The thigh cuff of an exoskeleton is cut from 5 mm padded cloth, and its upper and lower rims would fray. Each rim needs an edging that keeps it whole through daily opening and closing.

- Cuff outside: two flats of 24 mm joined by half rounds of 62 mm radius, with a 1 mm opening in the middle of the inner flat.
- The opening must stay free, as the cuff spreads there to fit thicker thighs.
- A metal shell lies on the cuff's outer side; its edge is 12.5 mm below the upper rim.
- A clamp on the leg stands 5 mm off the cuff at the upper rim.
- The same piece must serve both rims.
- Twenty a year, in a dry room, against clothing.

A strip of 1.5 mm woven fabric, sewn round the outside of the rim, backs the stitches there. It covers the outer face alone, and with a plain seam the cut edge, 5 mm thick, would stay bare and fray up to the stitches. So the seam along the rim is an overcast stitch that passes over the cut edge and bites about 4 mm into strip and cuff. Nothing but this stitch's thread lies on the inside, where a ridge would press on the thigh.

The space above the shell sets the width. At 9 mm the strip leaves 3.5 mm to the shell's edge, so cuff and shell can be joined without trapping it. Its thickness leaves 3.5 mm to the leg's clamp.

It follows the cuff right round, about 440 mm long, and stops on both sides of the opening, so the cuff still spreads. The strip is the same from end to end and has no top or bottom, so one pattern does both rims. It is laser cut flat and takes its curve when sewn.

CAD program (build123d, mm):

```python
"""Cuff binding. z = 0 is the middle of its height; on the cuff, one long edge lies flush with the rim, and an overcast seam passes over both."""

from build123d import *

WEBBING_T = 1.5
PAD_T = 5
OPENING = 1
CUFF_R = 62
CUFF_FLAT = 24
CUFF_BINDING_H = 9


def round_cuff(radius, lift, thickness):
    """The plan of a layer that lies lift outside a cuff; the cuff's outer flat, opposite the opening, is at x = 0."""
    with BuildSketch() as ring:
        with Locations((-radius, 0)):
            for grow, mode in ((lift + thickness, Mode.ADD), (lift, Mode.SUBTRACT)):
                SlotCenterToCenter(CUFF_FLAT, 2 * (radius + grow), rotation=90, mode=mode)
    return ring.sketch


with BuildPart() as binding:
    with BuildSketch():
        add(round_cuff(CUFF_R, 0, WEBBING_T))
        with Locations((-2 * CUFF_R, 0)):
            Rectangle(4 * PAD_T, OPENING, mode=Mode.SUBTRACT)
    extrude(amount=CUFF_BINDING_H / 2, both=True)

result = binding.part
```
